- Gives a robot's gearmotor a second shaft end inside the body, for a customer's disc that counts wheel turns.
- Datum: wheel axis, z = 0 on the gearbox's outer face, z inward.
- Sits on a 2 mm knurled steel axle that turns with the wheel, at up to 375 rpm, and ends at z = 23.5.
- The axle's bearing ends at z = 16.5 and must not be rubbed.
- Discs are made for the common hobby shaft: 5.4 mm across, flats 3.7 mm apart.
- The opposite drive's shaft comes from the other side; the middle of the body is at z = 47.5.
- Beside the shaft, measured from the wheel axis: the nut of the gearbox's lower mounting screw, 9.1 mm away, up to z = 19.6; the screw itself, 10.8 mm away, up to z = 22.5; an upright spacer, 5.8 mm away, from z = 22.9 to 29.3.
- The only load is the disc, a few grams.
- 24,000 a year, in dry rooms.

There is hardly any load here, so a plain acetal moulding pressed on the axle will do, with no screw or pin.

It begins at z = 17, half a millimetre clear of the bearing, and is 11.7 mm long. The 1.98 mm bore takes the last 6.5 mm of the axle, 0.02 mm tight on plain wire and more on the knurl. A 0.3 mm chamfer leads it on.

The outside has the standard 5.4 mm round with flats 3.7 mm apart. The whole shape lies in one half of the mould and has 0.6 degrees of draft, which avoids slides. The free end is therefore about 0.25 mm smaller, and a disc grips best near the gearbox. For a light disc I accept that. Its room is small, though: 17 mm across up to z = 20, 20 mm from there to z = 22.5, and only 10 mm beside the spacer. Many discs sold for this shaft are about 25 mm across and will not go in, so customers must be told these sizes. The spacer also bars the way on from the free end: for any disc over 10 mm, the deck and that spacer must come out first and go back once the disc is in place, and customers must be told this too. The free end has a 1.6 mm hole, 4 mm deep.

The part in OpenSCAD (millimetres):

```openscad
// Inner shaft. The second shaft end, on the motor's side, for an encoder disc.

$fn = 96;

PIN_D = 2;
AXLE_L = 32;
AXLE_Z = -8.5;
AXLE_PRESS = 0.02;  // in acetal; the crests of its knurls stand 0.05 more
LEAD_IN = 0.3;
SHAFT_D = 5.4;
SHAFT_FLATS = 3.7;
SHAFT_HOLE = 1.6;
// its end behind the case, and its root behind the bearing
INNER_SHAFT_REACH = 14.7;
INNER_SHAFT_GAP = 0.5;
INNER_HOLE_DEPTH = 4;
CASE_T = 14;
DRAFT = 0.6;
AXLE_BOSS_OUT = 2.5;  // the inner bearing stands out of the case's back
INNER_SHAFT_Z = CASE_T + AXLE_BOSS_OUT + INNER_SHAFT_GAP;
eps = 0.01;

end = CASE_T + INNER_SHAFT_REACH;
bore_r = (PIN_D - AXLE_PRESS) / 2;

// A round prism with two flats, along z, that narrows away from its base.
module two_flats(d, flats, height, angle = DRAFT) {
    inset = height * tan(angle);
    intersection() {
        cylinder(h = height, r1 = d / 2, r2 = d / 2 - inset);
        rotate([90, 0, 90])
            linear_extrude(d + 1, center = true)
                polygon([
                    [-flats / 2, 0],
                    [flats / 2, 0],
                    [flats / 2 - inset, height],
                    [-flats / 2 + inset, height]
                ]);
    }
}

difference() {
    translate([0, 0, INNER_SHAFT_Z])
        two_flats(SHAFT_D, SHAFT_FLATS, end - INNER_SHAFT_Z);

    // the axle's bore, with its lead-in
    translate([0, 0, INNER_SHAFT_Z - eps]) {
        cylinder(h = AXLE_Z + AXLE_L - INNER_SHAFT_Z + eps, r = bore_r);
        cylinder(h = LEAD_IN + 2 * eps, r1 = bore_r + LEAD_IN + eps, r2 = bore_r - eps);
    }

    // the hole in its end
    translate([0, 0, end - INNER_HOLE_DEPTH])
        cylinder(h = INNER_HOLE_DEPTH + eps, r = SHAFT_HOLE / 2);
}
```
